- Window in front of one infrared emitter, in the side of a quadcopter's obstacle sensor.
- Datum: the emitter's axis, at the outer face of the sensor's housing; z outward.
- Housing: wall 1.2 mm thick, with a round hole of 4.1 mm.
- The emitter stands behind the hole and shines out along the axis. The beam need not be focused, but it must not be blocked.
- The window faces outward and gets rubbed in a bag and by fingers. Its middle must stay free of scratches.
- Inserted from outside, by hand.
- Dry weather, dust, 0 to 40 °C. No load beyond handling.
- Four to a craft, 240,000 a year.

A plain disc in the hole would be hard to place and easy to push through. This piece is a plug with a collar, moulded in a polycarbonate that passes infrared.

The plug is 4.0 mm across, which leaves 0.05 mm a side for glue, and is as long as the wall is thick. Its end is chamfered so that it finds the hole. The collar, 5.6 mm across, covers the hole's edge by 0.75 mm a side and sets the depth.

The collar's rim stands 1.3 mm out. The window's face lies 0.4 to 0.55 mm behind that rim, so a flat surface rubs the rim and leaves the window alone.

A 2 mm hollow in the back keeps the window 1.2 mm thick at its middle. Solid, it would be 2.1 mm there and could sink. The mould parts under the collar, where the glue joint hides the line.

The part in CadQuery (millimetres):

```python
"""Port lens."""

import cadquery as cq

WALL = 1.2
RIB = 1.0
GLUE_GAP = 0.05
PORT_D = 5.6
PORT_OUT = 1.3
PORT_HOLE = 4.1

outer, spigot = PORT_D / 2, PORT_HOLE / 2 - GLUE_GAP
lens = (
    cq.Workplane("XZ")
    .polyline([
        (0, -0.3), (spigot - RIB, -0.3), (spigot - RIB, -WALL), (spigot - 0.2, -WALL),
        (spigot, 0.2 - WALL), (spigot, 0.05), (outer, 0.05), (outer, PORT_OUT - 0.25),
        (outer - 0.25, PORT_OUT), (outer - 0.6, PORT_OUT), (outer - 0.9, PORT_OUT - 0.55),
        (0, PORT_OUT - 0.4),
    ])
    .close()
    .revolve(360, (0, 0, 0), (0, 1, 0))
)

result = lens
```
